Two signal sockets on a motor's cover each need a seal to IP65 against dust and oil mist. Measured from the socket's axis, the socket has a 26 mm square flange and a body that drops through a 20 mm hole in a flat, machined pad; four M2.5 screws on a 19.8 mm square pull it down. The next socket is 34 mm away, and a plate round the pair leaves 14.5 mm from the axis on the outer sides. Nothing moves once it is fitted. The yearly need is 600.

Oil mist points to nitrile, and a flat face to a sheet gasket. It is cut by laser from 1.5 mm sheet.

- Squeezed to 1.2 mm, a fifth of its thickness, it fills the joint. There is no hard stop, so the four screws must be tightened evenly.
- The outline is 27 mm square. It stands 0.5 mm out all round the flange, so the flange is always fully backed, and leaves 1 mm to the plate for bulging.
- The 20 mm bore matches the pad's hole.
- The screw holes are 2.9 mm. Between them and the bore 2.5 mm of rubber remains.

The model, in build123d:

```python
"""Signal gasket."""

from build123d import *

CLEAR = {2.5: 2.9, 3: 3.4, 4: 4.5, 5: 5.5, 8: 9, 12: 14}
GASKET_T = 1.5
SIGNAL_FLANGE = 26
SIGNAL_HOLE = 20
SIGNAL_M = 2.5
SIGNAL_PITCH = 19.8
SIGNAL_GASKET = SIGNAL_FLANGE + 1


def corners(across, high=None):
    return [(sx * across / 2, sy * (high or across) / 2) for sx, sy in ((1, 1), (-1, 1), (-1, -1), (1, -1))]


flange = SIGNAL_GASKET
bore = SIGNAL_HOLE
pitch = SIGNAL_PITCH
m = SIGNAL_M

with BuildPart() as gasket:
    with BuildSketch():
        RectangleRounded(flange, flange, m)
        Circle(bore / 2, mode=Mode.SUBTRACT)
        with Locations(*corners(pitch)):
            Circle(CLEAR[m] / 2, mode=Mode.SUBTRACT)
    extrude(amount=GASKET_T)

result = gasket.part
```
